A laboratory shaker has its belt drive in a steel pan, open at the bottom for service. This cover closes the opening and keeps fingers off the belt.
- Datum: centre of the opening, in the pan's underside; x across, y rearward. The opening is 200 mm in x and 388 mm in y.
- Six M4 threads in the pan, at x ±108 and y −170, 0 and 170.
- The pan's flat underside ends at y 204, where it bends upwards.
- A shaft end turns 4.3 mm above the underside, inside the opening.
- The bench lies 10 mm below the underside; cover and screw heads must stay clear of it.
- It carries only its own weight. It comes off with a hand tool when the belt is tensioned or changed.
- Dry, dusty place; 400 a year.

With a shaft turning 4.3 mm above and the bench 10 mm below, a flat sheet under the pan is the simplest cover. It is laser cut from 1.5 mm DC01 and powder coated. With button heads 2.2 mm high, 10 − 1.5 − 2.2 = 6.3 mm stays free over the bench.

The sheet measures 232 × 404 mm. Along the sides it laps the pan by 16 mm, so each screw sits 8 mm from the opening and 8 mm from the edge. At the ends it laps by only 8 mm: the flat underside stops 10 mm beyond the opening, and a 16 mm lap would run past the bend. All the screws are therefore on the long sides.

The sheet weighs about 232 × 404 × 1.5 × 7.85e-6 = 1.1 kg, or 2 N per screw. The 4.5 mm holes give the M4 screws 0.5 mm of play.

CAD program (build123d, mm):

```python
"""Belt hatch; z = 0 is its lower face, 1.5 mm below the pan's underside."""

from build123d import *

THIN = 1.5
HATCH = (200, 388)
HATCH_LAP = (16, 8)
HATCH_BOLTS = [(s * (HATCH[0] + HATCH_LAP[0]) / 2, y) for s in (-1, 1) for y in (-170, 0, 170)]
UP = (0, 0, 1)
STANDING = (Align.CENTER, Align.CENTER, Align.MIN)


def on(point, way=UP):
    """A place at point whose z axis points along way."""
    return Location(Plane(point, z_dir=way))


def drill(points, d, depth, way=UP):
    """Holes in the part being built, from each point along way."""
    with Locations(*[on(p, way) for p in points]):
        Cylinder(d / 2, depth, align=STANDING, mode=Mode.SUBTRACT)


with BuildPart() as hatch:
    with BuildSketch():
        RectangleRounded(*[size + 2 * lap for size, lap in zip(HATCH, HATCH_LAP)], 10)
    extrude(amount=THIN)
    drill(HATCH_BOLTS, 4.5, THIN)

result = hatch.part
```
